Between the two end caps of a small brushless motor, 58 mm apart within 0.05 mm, which sets the preload of the motor's bearings, a case has to hold the stator, centre both caps and carry heat away. The stator is 51.94 mm across and 40 mm long, and its rear end lies 47 mm behind the front cap. A lug on it, 3 mm wide and reaching to a 27 mm radius, stands 30 degrees above the horizontal, on the right as seen from the rear, and must fix its angle. The caps' spigots are 51.95 mm in front and 51.15 mm behind, each 2 mm long. Four M3 tie screws pass at 15.5 mm across and 25.4 mm up or down from the axis. M5 mounting screws with 8 mm heads come past the outside on a 47.14 mm square. The motor may be no more than 57 mm square, reacts 1.0 N m, and stands in damp sheds. Yearly number: 20,000.

The outside is the same from end to end, so I extrude the case in 6063 with a 50.4 mm bore and saw it a little over length. Both ends are then faced to 58 mm, within 0.05 mm, and the bore is turned to its two sizes, as neither the die nor the saw is that exact. Aluminium also spreads the stator's heat to the outside.

The 57 mm square has its corners cut back to 19 mm from the centre lines, with a radius about each mounting screw. An 8 mm head passes with 0.57 mm to spare.

The bore is 52 mm down to 47 mm and 51.2 mm beyond. The 0.4 mm step stops the stator at the right depth, and each cap's spigot fits its own end. A groove 3.2 mm wide runs the full length, so the die can form it, and the stator's lug slides along it. Glue in the 0.06 mm of play then holds the stator, as the step stops it only toward the rear.

The wall is 2.5 mm at the middle of each side. The 3.4 mm tie holes leave 1.4 mm outside them and 2.1 mm toward the bore. Lead-ins of 0.3 mm help stator and caps in.

The part in CadQuery (millimetres):

```python
"""Motor shell."""

import cadquery as cq

MOTOR_FACE = 55  # the motor's front face, from the gearbox's output axis, as are SHELL_X and STACK_X; the shell is drawn from z = 0 at the front cap
MOTOR_HOLES = 47.14
MOTOR_W = 57
NOTCH = 19
NOTCH_EDGE = 2
FRONT_L = 12
SHELL_L = 58
SEAM = 0.25
TIE_X = 15.5
TIE_Y = 25.4
TIE_HOLE = 3.4
SHELL_BORE = 52
SHELL_STEP_D = 51.2
SHELL_LEAD_IN = 0.3
SHELL_X = MOTOR_FACE + FRONT_L
SHEET, SHEETS, STACK_X = 0.5, 80, 74
STACK_L = SHEET * SHEETS
SLOT_FLOOR = 23.7
CLOCK_ANGLE, CLOCK_W, CLOCK_R, CLOCK_PLAY = 30, 3, 27, 0.1  # a lug on the stator runs in a groove of the shell, and fixes the stator's angle


def motor_body(length):
    """The motor's section, extruded: square, with its corners relieved for the mounting screws."""
    inner = cq.selectors.BoxSelector((-NOTCH - 1, -NOTCH - 1, -1), (NOTCH + 1, NOTCH + 1, length + 1))
    return (
        cq.Workplane("XY")
        .rect(MOTOR_W, 2 * NOTCH)
        .extrude(length)
        .union(cq.Workplane("XY").rect(2 * NOTCH, MOTOR_W).extrude(length))
        .edges("|Z and (>X or <X or >Y or <Y)")
        .fillet(NOTCH_EDGE)
        .edges("|Z")
        .edges(inner)
        .fillet(MOTOR_HOLES / 2 - NOTCH)
    )


STATOR_SEAT_Z = STACK_X + STACK_L - SHELL_X
SHELL_INSIDE = [(SHELL_BORE / 2 + SHELL_LEAD_IN, 0), (SHELL_BORE / 2, SHELL_LEAD_IN), (SHELL_BORE / 2, STATOR_SEAT_Z), (SHELL_STEP_D / 2, STATOR_SEAT_Z),
                (SHELL_STEP_D / 2, SHELL_L - SHELL_LEAD_IN), (SHELL_STEP_D / 2 + SHELL_LEAD_IN, SHELL_L)]


def clock_lug(length, play=0.0):
    """The stator's lug, or with play the shell's groove for it."""
    root, tip, width = SLOT_FLOOR + 0.5, CLOCK_R + 3 * play, CLOCK_W + 2 * play
    return (
        cq.Workplane("XY")
        .center((root + tip) / 2, 0)
        .rect(tip - root, width)
        .extrude(length)
        .edges("|Z and >X")
        .fillet(0.5)
        .rotate((0, 0, 0), (0, 0, 1), CLOCK_ANGLE)
    )


bore = (
    cq.Workplane("XZ")
    .polyline([(0, 0), *SHELL_INSIDE, (0, SHELL_L)])
    .close()
    .revolve(360, (0, 0, 0), (0, 1, 0))
)

shell = (
    motor_body(SHELL_L)
    .faces("<Z or >Z")
    .edges()
    .chamfer(SEAM)
    .cut(bore)
    .cut(clock_lug(SHELL_L, CLOCK_PLAY))
    .faces(">Z")
    .workplane(origin=(0, 0, SHELL_L))
    .rarray(2 * TIE_X, 2 * TIE_Y, 2, 2)
    .hole(TIE_HOLE)
)

result = shell
```
